Cables and hoses run lengthwise under a machine's bed, below steel cross bearers 762.5 mm apart. Design the support that hangs from a bearer and keeps them in place.

Measure sideways from the outer face of the hopper wall, and down from the bearer's flat underside.

1. The bearer is 50.8 mm wide and ends 158.8 mm from the hopper wall.
2. Upper layer: six leads up to 7 mm thick, centres between 26 and 102 mm out, most of them 32.7 mm down.
3. Lower layer: two 10 mm water hoses, an air tube, a mains lead and three thin leads, centres between 16 and 137 mm out and 77.7 mm down.
4. A drawer's roof lies 115.7 mm down.
5. Edges must not cut the hoses. A fitter may tug with 100 N.

Two layers at fixed heights ask for two shelves, and a flat plate with two windows gives both without a bend. The plate is 4.76 mm S235, laser cut. It stands across the run and welds to the bearer's underside along its 153 mm top.

It hangs 94.7 mm down, which leaves 21 mm above the drawer's roof. Both windows are 135 mm wide, enough for the outermost hose. The lower one is 32 mm high, and its sill is 5 mm under the hoses' centres, so a 10 mm hose lies right on it. The upper one is 25.5 mm high, with its sill at the underside of the 7 mm leads. Between them stays a bar of 14.5 mm, and below a bar of 12 mm; 100 N is little for either.

The windows' corners have 5 mm radii and the plate's lower corners 8 mm. These radii don't blunt the edges that the hoses lie on: the laser leaves those square, and a square edge can cut a hose. So both windows are rounded to 1 mm all round, on both faces, before the plate is welded on. Between the two rounds the sills keep a flat 2.76 mm wide, at the same height. Closed windows mean that leads are threaded through, but nothing can drop out.

CAD program (CadQuery, mm):

```python
"""Cable hanger.

x runs outward from the machine's middle: the hopper wall's outer face is at x = 703.52.
z runs up from the floor: the bearer's underside is at z = 500.68.
"""

import cadquery as cq

SHEET = 1.52
THREE_SIXTEENTHS = 4.76
TOP = 680
FRAME_TOP = TOP - SHEET
SIDE_H = 101.6
UNDER = FRAME_TOP - SIDE_H
BEARER_H = 76.2
HANGER_XS, HANGER_FOOT, HANGER_WINDOWS = (707, 860), 406, ((418, 450), (464.5, 490))


def plate(xs, zs):
    """A rectangular block through the hanger's thickness, centred on y = 0."""
    return (
        cq.Workplane("XZ", origin=(sum(xs) / 2, 0, sum(zs) / 2))
        .rect(xs[1] - xs[0], zs[1] - zs[0])
        .extrude(THREE_SIXTEENTHS / 2, both=True)
    )


def make_cable_hanger():
    hanger = plate(HANGER_XS, (HANGER_FOOT, UNDER - BEARER_H)).edges("|Y").edges("<Z").fillet(8)
    for zs in HANGER_WINDOWS:
        hanger = hanger.cut(plate((HANGER_XS[0] + 6, HANGER_XS[1] - 12), zs).edges("|Y").fillet(5))
    rims = [edge for face in hanger.faces("|Y").vals() for wire in face.innerWires() for edge in wire.Edges()]
    return hanger.newObject(rims).fillet(1)  # both windows, on both faces, so that no edge cuts a hose


result = make_cable_hanger()
```
